This is the shelf between two lockers of a delivery robot; parcels load it with up to 100 N. Taking the middle of its top as datum, it spans between cross walls at y ±242 and between 2 mm side plates whose inner faces are at x ±194 and which may be slotted. Outside those plates it must also hold the upright 5 mm hinge rods of the doors, at (±207.5, -230). Its top has to be smooth, and a door strut's bracket welded under it can pull sideways with 540 N. Some damp gets in when the doors are open. Yearly need: 200.

Held at its two end walls only, and free to tilt there, a 1.5 mm sheet under 100 N would sag by up to 19 mm over 484 mm. So the side plates have to help. Four 20 mm wide tabs on each side enter slots in them, and support on all four edges brings the sag down to about 3 mm. That lets the sheet stay at 1.5 mm 5052, laser-cut and bent.

The ends turn down by 19 mm, which leaves the top smooth, and each takes four 4 mm rivets through its wall, in 4.1 mm holes 11 mm below the top. The two flanges also pass the strut's pull into the walls.

Near the front a 24 mm wide lug on each side reaches right through the side plate. Its 5.2 mm hole holds the hinge rod, so the doors need no separate hinge brackets.

The part in CadQuery (millimetres):

```python
"""Shelf."""

import math

import cadquery as cq

SHELF_T = 1.5
SIDE_T = 2
BAY_HALF = 194
BAY_Y = 242
SHELF_RIVETS = (-150, -50, 50, 150)
SHELF_DROP = 11
HINGE_X = 207.5
HINGE_Y = -230
HINGE_D = 5
LUG_W, LUG_Y, TAB_W, TAB_Y = 24, HINGE_Y + 4.5, 20, (-120, 0, 120, 210)
RIVET_HOLE = 4.1


def flange(edge, t, height, width):
    """A flange bent down from the sheet's edge at y = edge, with an inner bend radius of t."""
    s = math.sqrt(0.5)
    return (
        cq.Workplane("YZ")
        .moveTo(edge, 0)
        .threePointArc((edge + 2 * t * s, -2 * t + 2 * t * s), (edge + 2 * t, -2 * t))
        .lineTo(edge + 2 * t, -height)
        .lineTo(edge + t, -height)
        .lineTo(edge + t, -2 * t)
        .threePointArc((edge + t * s, -2 * t + t * s), (edge, -t))
        .close()
        .extrude(width / 2, both=True)
    )


HINGES = [(HINGE_X, HINGE_Y), (-HINGE_X, HINGE_Y)]

t, end = SHELF_T, BAY_Y - 2 * SHELF_T
sheet = cq.Workplane("XY").rect(2 * BAY_HALF - 0.3, 2 * end).extrude(-t)
lugs = (
    cq.Workplane("XY")
    .center(0, LUG_Y)
    .rect(2 * HINGE_X + 11, LUG_W)
    .extrude(-t)
    .edges("|Z")
    .fillet(4)
)
tabs = (
    cq.Workplane("XY")
    .pushPoints([(0, y) for y in TAB_Y])
    .rect(2 * (BAY_HALF + SIDE_T), TAB_W)
    .extrude(-t)
)
bend = flange(end, t, SHELF_DROP + 8, 2 * BAY_HALF - 50)

result = (
    sheet.union(lugs)
    .union(tabs)
    .union(bend)
    .union(bend.mirror("XZ"))
    .copyWorkplane(cq.Workplane("XY"))
    .pushPoints(HINGES)
    .hole(HINGE_D + 0.2)
    .copyWorkplane(cq.Workplane("XZ", origin=(0, -BAY_Y, 0)))
    .pushPoints([(x, -SHELF_DROP) for x in SHELF_RIVETS])
    .hole(RIVET_HOLE, 2 * BAY_Y)
)
```
